- Releases the right side of a slide-in drone battery when pressed inward. Datum: nose y=0, centreline x=0 (right is negative), ground z=0; mm.
- Pivot: along y at x=-20, z=45.5, in holes 1.9 across: one through a plate at y=122.5 to 123.5, one in the battery's cap from y=127.65, 1.6 deep. It may swing 8°.
- Catch on the aircraft: front face y=115, rear face 116.2, inner edge x=-21.3, from z=33 up. The battery moves forward to engage, and must latch by itself.
- Opening for the finger: y=118.15 to 130.85, z=32.45 to 40.55. The plate is cut away over the same height, from x=-18.1 outward.
- Stop for the outward swing: a rib in the cap, inner face x=-21.05, z=31.3 to 32.4, from y=123.5 back.
- Spring: 3.2 across, at y=125.4, z=36.6, from x=-17.7, 5.5 long at rest, 3.3 to 4.9 N.
- A folded motor comes to x=-24.9.
- Pull on the catch: about 1 N, from the battery's weight and a cushion that pushes it back.
- 30,000 a year.

Acetal slides well on other plastics and wears little, which suits a part that pivots and snaps at every battery change. It is injection moulded, drawn the way it is pressed.

The button hangs as a flap from two 1.8 mm trunnions, so the hook moves alike wherever the finger lands. The hook reaches x=-22, which overlaps the catch by 0.7 mm. It lies 9.3 mm or more below the pivot, so 8° of swing draws it in by at least 1.3 mm. A ramp on its front pushes it inward as the battery slides home.

The finger pad is 12.2 x 7.4 mm and leaves 0.25 mm to the opening's ends; more is left below, because that edge dips as it swings. It steps up in terraces with three grip ridges to x=-24.7, just short of the folded motor. A round pocket in the back takes the spring, and two cored pockets keep the pad from being a solid lump. A small wing rests against the cap and stops the outward swing.

CAD program (FreeCAD, mm):

```python
"""Right latch button."""

import math
import FreeCAD as App
import Part
from FreeCAD import Vector

DRAFT = 1.0
LATCH_Y, LATCH_Z, LATCH_H, LATCH_X = (118.4, 130.6), 36.6, 7.4, (20.0, 24.7)
LATCH_PIVOT = (LATCH_X[0], 45.5)
LATCH_ARM_Y = 127.6
TRUNNION_D = 1.8
LATCH_PLAY = 0.05
CATCH_Y, CATCH_X, HOOK, HOOK_Z, LATCH_SPRING_Y = 115, 21.3, 0.7, (33.2, 36.2), 125.4
LATCH_SPRING_D = 3.2
LATCH_SPRING_FITTED = 5.5


def tan(degrees):
    return math.tan(math.radians(degrees))


def inset(oblong, by):
    """The outline with each side moved inward."""
    y0, y1, z0, z1, r = oblong
    return (y0 + by, y1 - by, z0 + by, z1 - by, max(r - by, 0.25))


def outline(oblong, x):
    """A closed wire square to the X axis, with rounded corners."""
    y0, y1, z0, z1, r = oblong
    k = r * (1 - math.sqrt(0.5))
    corners = [
        [Vector(x, y0, z0 + r), Vector(x, y0 + k, z0 + k), Vector(x, y0 + r, z0)],
        [Vector(x, y1 - r, z0), Vector(x, y1 - k, z0 + k), Vector(x, y1, z0 + r)],
        [Vector(x, y1, z1 - r), Vector(x, y1 - k, z1 - k), Vector(x, y1 - r, z1)],
        [Vector(x, y0 + r, z1), Vector(x, y0 + k, z1 - k), Vector(x, y0, z1 - r)],
    ]
    edges = []
    for corner, following in zip(corners, corners[1:] + corners[:1]):
        edges.append(Part.Arc(*corner).toShape())
        edges.append(Part.LineSegment(corner[2], following[0]).toShape())
    return Part.Wire(edges)


def slab(oblong, start, end, draft):
    """The outline drawn out along the X axis, narrowing from start to end by the draft."""
    narrowed = inset(oblong, abs(end - start) * tan(draft))
    return Part.makeLoft([outline(oblong, start), outline(narrowed, end)], True, True)


def slot(x, y, z, length, width, height):
    """A round-ended bar along Y, centred on (y, z) and raised from x by the height."""
    r = width / 2
    a, b = y - length / 2 + r, y + length / 2 - r
    wire = Part.Wire([
        Part.LineSegment(Vector(x, a, z - r), Vector(x, b, z - r)).toShape(),
        Part.Arc(Vector(x, b, z - r), Vector(x, b + r, z), Vector(x, b, z + r)).toShape(),
        Part.LineSegment(Vector(x, b, z + r), Vector(x, a, z + r)).toShape(),
        Part.Arc(Vector(x, a, z + r), Vector(x, a - r, z), Vector(x, a, z - r)).toShape(),
    ])
    return Part.Face(wire).extrude(Vector(height, 0, 0))


CASE_FLANGE = (122.5, 123.5)
SPRING_SEAT_X = 17.7
LATCH_WING = 1.0


def make_latch_button():
    """The left one."""
    (y0, y1), (x0, x1), z = LATCH_Y, LATCH_X, LATCH_PIVOT[1]
    bottom, top = LATCH_Z - LATCH_H / 2, LATCH_Z + LATCH_H / 2
    pad = (y0, y1, bottom, top, 1.2)
    front, floor, catch = CASE_FLANGE[1] + LATCH_PLAY, SPRING_SEAT_X + LATCH_SPRING_FITTED, CATCH_Y - LATCH_PLAY

    body = slab(pad, x0, x1 - 1.2, DRAFT)
    terraces = [slab(inset(pad, by), x1 - a, x1 - b, 15) for by, a, b in ((0.5, 1.2, 0.6), (1.2, 0.6, 0.2))]
    grip = [slot(x1 - 0.2, (y0 + y1) / 2, LATCH_Z + dz, y1 - y0 - 3.8, 0.8, 0.2) for dz in (-1.3, 0, 1.3)]

    # arm, and the wing that stops it on the cap
    sides = Part.makePolygon([
        Vector(x0 - LATCH_WING, front, z),
        Vector(x0 - LATCH_WING, front, top + 0.3),
        Vector(x0, front, top - 0.7),
        Vector(x0 + LATCH_WING, front, top - 0.7),
        Vector(x0 + LATCH_WING, front, z),
    ])
    tip = Part.Arc(
        Vector(x0 + LATCH_WING, front, z),
        Vector(x0, front, z + LATCH_WING),
        Vector(x0 - LATCH_WING, front, z),
    ).toShape()
    arm = Part.Face(Part.Wire(sides.Edges + [tip])).extrude(Vector(0, LATCH_ARM_Y - front, 0))
    wing = Part.makeBox(LATCH_WING, LATCH_ARM_Y - front, 1.8, Vector(x0, front, bottom + 0.2 - 1.8))

    trunnion_y = CASE_FLANGE[0] - 0.2
    trunnion = Part.makeCylinder(TRUNNION_D / 2, LATCH_ARM_Y + 1.4 - trunnion_y, Vector(x0, trunnion_y, z), Vector(0, 1, 0))

    # hook
    corners = [
        (x0, y0 + 1),
        (x0, CATCH_Y - 3.6),
        (x0 + 0.8, CATCH_Y - 3.6),
        (CATCH_X + HOOK, CATCH_Y - 0.7),
        (CATCH_X + HOOK, catch),
        (CATCH_X - 0.15, catch),
        (CATCH_X - 0.15, y0 + 1),
    ]
    points = [Vector(x, y, HOOK_Z[0]) for x, y in corners]
    hook = Part.Face(Part.makePolygon(points + points[:1])).extrude(Vector(0, 0, HOOK_Z[1] - HOOK_Z[0]))

    button = body.multiFuse(terraces + grip + [arm, wing, trunnion, hook]).removeSplitter()

    r, depth = (LATCH_SPRING_D + 0.8) / 2, floor - x0
    spring = Part.makeCone(r, r - depth * tan(3), depth, Vector(x0, LATCH_SPRING_Y, LATCH_Z), Vector(1, 0, 0))
    button = button.cut(spring)
    for a, b in ((y0 + 1.2, LATCH_SPRING_Y - 2.9), (LATCH_SPRING_Y + 2.9, y1 - 1)):
        button = button.cut(slab((a, b, bottom + 1.2, top - 1.2, 0.5), x0, floor - 0.5, DRAFT))
    return button.removeSplitter()


part = make_latch_button()

result = part.mirror(Vector(0, 0, 0), Vector(1, 0, 0))
Part.show(result)
```
